In a small gripper, one sector gear has no shaft of its own. This part is its axle, standing on a flat aluminium plate.

Heights are from the plate's top face:
- The gear is 2.5 mm thick with a 4.5 mm reamed bore, and its underside runs at 3.0 mm.
- An M3 screw, head 5.6 mm across, passes down through the axle and the plate to a locknut. It is drawn to 1.2 kN and must not pinch the gear.
- The gear swings through 61°, greased.
- When the gripper stalls on one jaw, the gear pushes sideways with 250 N at 4.25 mm. The axle must not rock.
- An opening in the plate begins 3.7 mm from the axis.

20,000 a year, for dry indoor use.

The side load tries to tip the axle with 250 x 4.25 = 1.06 N m, so the foot matters most. I make it 7 mm across, which stops 0.2 mm short of the opening in the plate. With its chamfers it stands on 6.4 mm, and at 1.2 kN it lifts only at 1,200 x (3.2² + 1.55²) / (4 x 3.2) = 1.19 N m.

The foot is 3.0 mm high and its shoulder carries the gear. Above it, a 4.45 mm journal runs in the 4.5 mm bore. The whole post is 5.65 mm long, so the screw's head bears on the journal's end and leaves the gear 0.15 mm of end play.

That end is a narrow ring, pressed to about 200 MPa by the clamp. Steel bears that with room to spare. Free-cutting 11SMnPb30 turns quickly, with journal, shoulder and 3.1 mm bore in one chucking so that they run true. Nickel plating keeps rust off.

The part in build123d (millimetres):

```python
"""Gear post. The foot stands on the base at z = 0; the screw's head bears on the journal's end, just clear of the gear."""

from build123d import *

PLATE_T = 2.5
CLOSE_HOLE = 3.1  # for screws that also place a gear
DRIVEN_BORE = 4.5  # reamed; runs greased on the gear post, under the screw's head
POST_CHAMFER = 0.3
SHIM_T = 0.5
SPACER_L = PLATE_T + SHIM_T
GEAR_POST_D, GEAR_PLAY, GEAR_END_PLAY = 7, 0.05, 0.15
GEAR_POST_JOURNAL_D, GEAR_POST_L = DRIVEN_BORE - GEAR_PLAY, SPACER_L + PLATE_T + GEAR_END_PLAY
GEAR_POST_LEAD = 0.15  # the lead-in's width at the journal's end
ON_BASE = (Align.CENTER, Align.CENTER, Align.MIN)

with BuildPart() as post:
    Cylinder(GEAR_POST_D / 2, SPACER_L, align=ON_BASE)
    chamfer(post.edges().filter_by(GeomType.CIRCLE), POST_CHAMFER)
    Cylinder(GEAR_POST_JOURNAL_D / 2, GEAR_POST_L, align=ON_BASE)
    chamfer(post.edges().group_by(Axis.Z)[-1], GEAR_POST_LEAD, POST_CHAMFER, reference=post.faces().sort_by(Axis.Z)[-1])
    Hole(CLOSE_HOLE / 2)

result = post.part
```
